Two of these stand beside each drive wheel's swing arm in an indoor robot, hold its pivot and carry the deck. Measure from the point on the chassis plate's top below the axle, in the arm's mid-plane. The arm is 42 mm wide over its bushes, and its 10 mm pin lies 126 mm ahead and 12 mm up. The 15 mm axle, 39 mm up, passes the outboard plate, moves 10 mm up and 17 mm down, and must drop out downwards. Its 160 mm wheel begins 33 mm outboard, and the wheel's 41 mm hub boss 27 mm outboard. M5 screws come through the chassis plate 100 mm ahead and behind, 34.6 mm to each side, and through the deck, whose underside is 131 mm up, at 95 and 130 mm ahead and behind, 11 mm to each side; an M5 screw of the upper body passes between them at 113 mm. A 50 × 20 mm caster wheel swivels 172 mm ahead and behind, 17 mm inboard, with 20 mm trail and its axle 16 mm down. In a sideways slide the pin presses on one plate with 1 kN; 45 kg rests on four. 8,000 a year.

The pin's 1 kN on a 10 × 3 mm hole is 33 MPa, which is little. Position matters more, so this is one laser-cut and folded sheet of 3 mm S235, with the pivot holes reamed and the whole powder coated. The pivot holes and the clinch nuts' threads are plugged for that, as a coat of 0.07 mm would narrow a 10 mm hole to 9.86 mm and keep the pin out.

The feet fold away from the arm and the upper flanges fold towards it, which puts both in line with their screws. M5 clinch nuts in the flanges let every screw be driven from outside, and slots between the upper ones let the upper body's screws past. The plate is symmetrical fore and aft, with two pivot holes, so one piece serves all four places.

A 26 mm slot, open at the bottom and reaching 67 mm above the chassis plate, lets the axle travel and drop out. The caster's wheel rises 9 mm above the chassis plate and swings under the ends of the web, so their lower corners are rounded to R16. Four windows with R10 corners save weight.

CAD program (build123d, mm):

```python
"""Chassis web."""

import functools
import math
from build123d import *

CLINCH_HOLE = {3: 4.2, 4: 5.4, 5: 6.4, 6: 8.75}
FLOOR_GAP = 38
PLATE_T = 3
CHASSIS_TOP = FLOOR_GAP + PLATE_T
DECK_PLATE_Z = 172
WEB_GAP = 42.6
WEB_FLANGE = 21
WEB_HOLE = 11
WEB_EAR_R = 16  # a caster's wheel swings past under this corner
WEB_FOOT, WEB_HEAD, WEB_FOOT_SCREW, WEB_HEAD_SCREWS, WEB_THROUGH_SCREW = (88, 112), (82, 138), 100, (95, 130), 113
FOOT_SLOT = (8.5, 6.5)
WHEEL_D = 160
AXLE_Z = WHEEL_D / 2
ARM_H = 20
ARM_UNDER = -5.7
ARM_SLOPE = 14
PIVOT_X = 129
PIVOT_D = 10
ARM_TOP, PIVOT = ARM_UNDER + ARM_H, (PIVOT_X, ARM_UNDER + ARM_H / 2)
SPRING_ALONG = 45
SPRING_SINK = 5
AXLE_SLOT = 26
AXLE_SLOT_TOP = AXLE_Z + 28


def tan(degrees):
    return math.tan(math.radians(degrees))


def polar(radius, degrees):
    return Vector(radius * math.cos(math.radians(degrees)), radius * math.sin(math.radians(degrees)))


def outline(points, radii=0, inset=0):
    """An anticlockwise polygon with rounded corners, moved inward by inset."""
    points = [Vector(*p) for p in points]
    radii = radii if isinstance(radii, (list, tuple)) else [radii] * len(points)
    corners = []
    for before, here, after, radius in zip(points[-1:] + points, points, points[1:] + points[:1], radii):
        a, b = (here - before).normalized(), (after - here).normalized()
        turn = math.atan2(a.cross(b).Z, a.dot(b))
        inward = Vector(-a.Y - b.Y, a.X + b.X).normalized()
        here += inward * (inset / math.cos(turn / 2))
        radius = radius and max(radius - inset * math.copysign(1, turn), 0.8)
        reach = radius * math.tan(abs(turn) / 2)
        corners.append((here - a * reach, here + inward * math.copysign(radius / math.cos(turn / 2) - radius, turn), here + b * reach))
    edges = []
    for (start, middle, end), following in zip(corners, corners[1:] + corners[:1]):
        if (end - start).length > 1e-6:
            edges.append(Edge.make_three_point_arc(start, middle, end))
        edges.append(Edge.make_line(end, following[0]))
    return Face(Wire(edges))


def pegs(spots, d, z0, z1, draft=0, plane=Plane.XY):
    """Round bosses or holes of diameter d at z0, which widen toward z1 by the draft."""
    height, way = abs(z1 - z0), plane.z_dir * math.copysign(1, z1 - z0)
    roots = [Plane(plane.from_local_coords((*spot, z0)), z_dir=way) for spot in spots]
    return [Solid.make_cone(d / 2, d / 2 + height * tan(draft), height, root) if draft else Solid.make_cylinder(d / 2, height, root) for root in roots]


def holes(spots, d):
    """Round holes for the open sketch."""
    return [Pos(*spot) * Face(Wire.make_circle(d / 2)) for spot in spots]


def slots(spots, length, width, along):
    """Slots for the open sketch; along is the angle of their length."""
    reach = (length - width) / 2
    ends = [Vector(s * reach, 0) + polar(width / 2, s * 90 + turn - 90) for s in (1, -1) for turn in (-90, 0, 90)]
    slot = Face(Wire([Edge.make_three_point_arc(*ends[:3]), Edge.make_line(*ends[2:4]), Edge.make_three_point_arc(*ends[3:]), Edge.make_line(ends[5], ends[0])]))
    return [Pos(*spot) * Rot(0, 0, along) * slot for spot in spots]


def flange(start, end, up, thickness, legs):
    """Bends and legs that grow from a sheet's edge start-end, to the right of it as seen from up.
    The edge lies on the sheet's underside; legs are (angle, flat length), and the inside radius is one thickness."""
    start, end, up = Vector(start), Vector(end), Vector(up)
    along = end - start
    out, here, solids = along.normalized().cross(up), start, []
    for angle, length in legs:
        axis = Axis(here + up * (2 * thickness if angle > 0 else -thickness), out.cross(up) * math.copysign(1, angle))
        section = Face(Wire.make_polygon([here, here + along, here + along + up * thickness, here + up * thickness]))
        solids.append(Solid.revolve(section, abs(angle), axis))
        spin = Axis((0, 0, 0), axis.direction)
        here, out, up = axis.position + (here - axis.position).rotate(spin, abs(angle)), out.rotate(spin, abs(angle)), up.rotate(spin, abs(angle))
        solids.append(Solid.extrude(section.rotate(axis, abs(angle)), out * length))
        here += out * length
    return solids


def on_arm(along, up):
    """Where a point of the sloping swing arm lies: its x and z."""
    point = polar(along, -ARM_SLOPE) + polar(up, 90 - ARM_SLOPE)
    return point.X, AXLE_Z + point.Y


PIVOT_AT, (SPRING_X, SPRING_Z) = on_arm(*PIVOT), on_arm(SPRING_ALONG, ARM_TOP - SPRING_SINK)
SIDES = (1, -1)
WEB_NUT_Y = WEB_GAP / 2 + PLATE_T - WEB_HOLE
WEB_FOOT_NUTS, WEB_HEAD_NUTS = ([(s * x, y) for s in SIDES for x in row] for row, y in (([WEB_FOOT_SCREW], PLATE_T - WEB_NUT_Y), (WEB_HEAD_SCREWS, WEB_NUT_Y)))


@functools.cache
def make_chassis_web():
    """Two of these stand beside each swing arm, their upper flanges facing and their feet turned away from it.
    z = 0 is the floor, 41 below the chassis plate's top; y = 0 is the face away from the arm, whose mid-plane lies at y = 24.3."""
    low, high, leg = CHASSIS_TOP + 2 * PLATE_T, DECK_PLATE_Z - 2 * PLATE_T, WEB_FLANGE - 2 * PLATE_T
    ear_x, ear_z = WEB_FOOT[1] + PLATE_T, CHASSIS_TOP + 0.5
    half = [(ear_x, low), (ear_x, ear_z), (WEB_HEAD[1], ear_z), (WEB_HEAD[1], high)]
    with BuildPart() as web:
        with BuildSketch(Plane.XZ):
            add(outline(half + [(-x, z) for x, z in half[::-1]], [0, 2, WEB_EAR_R, 0, 0, WEB_EAR_R, 2, 0]))
            with Locations((0, low)):
                SlotOverall(2 * (AXLE_SLOT_TOP - low), AXLE_SLOT, rotation=90, mode=Mode.SUBTRACT)
            for x, z, size in ((44, 130, (58, 40)), (105, 110, (36, 70))):
                with Locations([(s * x, z) for s in SIDES]):
                    RectangleRounded(*size, 10, mode=Mode.SUBTRACT)
            add(holes([(s * PIVOT_AT[0], PIVOT_AT[1]) for s in SIDES], PIVOT_D), mode=Mode.SUBTRACT)
        extrude(amount=-PLATE_T)
        for x0, x1 in (WEB_FOOT, (-WEB_FOOT[1], -WEB_FOOT[0])):
            add(flange((x1, 0, low), (x0, 0, low), (0, 1, 0), PLATE_T, [(-90, leg)]))
        for x0, x1 in (WEB_HEAD, (-WEB_HEAD[1], -WEB_HEAD[0])):
            add(flange((x0, 0, high), (x1, 0, high), (0, 1, 0), PLATE_T, [(90, leg)]))
        add(pegs(WEB_FOOT_NUTS, CLINCH_HOLE[5], CHASSIS_TOP, low) + pegs(WEB_HEAD_NUTS, CLINCH_HOLE[5], high, DECK_PLATE_Z), mode=Mode.SUBTRACT)
        with BuildSketch(Plane.XY.offset(DECK_PLATE_Z)):
            add(slots([(s * WEB_THROUGH_SCREW, WEB_NUT_Y) for s in SIDES], *FOOT_SLOT, 90))
        extrude(amount=-PLATE_T, mode=Mode.SUBTRACT)
    return web.part


result = make_chassis_web()
```
